Every motor we build needs its ratings, wiring data and serial number readable for its whole life, since it passes through several workshops. They go on one side of the housing, on a flat 94 wide. Four M2 threads, 5 deep, form a rectangle of 73 along the shaft by 51 across it, centred on that flat's width, with its middle 106 behind the housing's front face. There is 10 mm free beside the motor.

The surface reaches 125 °C and gets coolant, oil and solvent wipes. 3,000 a year, each with its own data.

An adhesive film would have to survive 125 °C and solvent together, so I use metal held by the four screws. Aluminium 5052, 0.5 thick, lies flat on the housing and weighs 6 g. With the screw heads it stands only about 2 mm proud.

It measures 79 x 57, which puts the hole centres 3 mm from each edge and fills the screw pattern with usable area. On the 94 mm flat that leaves 18.5 mm at each side. Corners are rounded to R2 so they don't catch a cloth or a hand. The holes are 2.4, enough play for four M2 screws to find their threads.

Laser cutting needs no tool at this number. The plate is then painted black, as a ground for light lettering. Printed ink could come off with the solvent wipes, so each motor's ratings, wiring data and serial number are laser-engraved through the paint to the bare aluminium before the plate is fitted. The paint is a baked epoxy that stands 125 °C and solvent. The cut edges still want breaking before paint.

The part in build123d (millimetres):

```python
"""Nameplate."""

from build123d import *

CLEAR = {2: 2.4, 3: 3.4, 4: 4.5, 5: 5.5}
PLATE_SIZE = (79, 57)
PLATE_PITCH = (73, 51)
PLATE_T = 0.5
PLATE_R = 2


def corners(w, h):
    return [(w / 2, h / 2), (-w / 2, h / 2), (-w / 2, -h / 2), (w / 2, -h / 2)]


PLATE_SCREWS = corners(*PLATE_PITCH)

# Painted in black baked epoxy, then laser-engraved to the bare metal with each motor's own data
with BuildPart() as plate:
    with BuildSketch():
        RectangleRounded(*PLATE_SIZE, PLATE_R)
        with Locations(*PLATE_SCREWS):
            Circle(CLEAR[2] / 2, mode=Mode.SUBTRACT)
    extrude(amount=PLATE_T)

result = plate.part
```
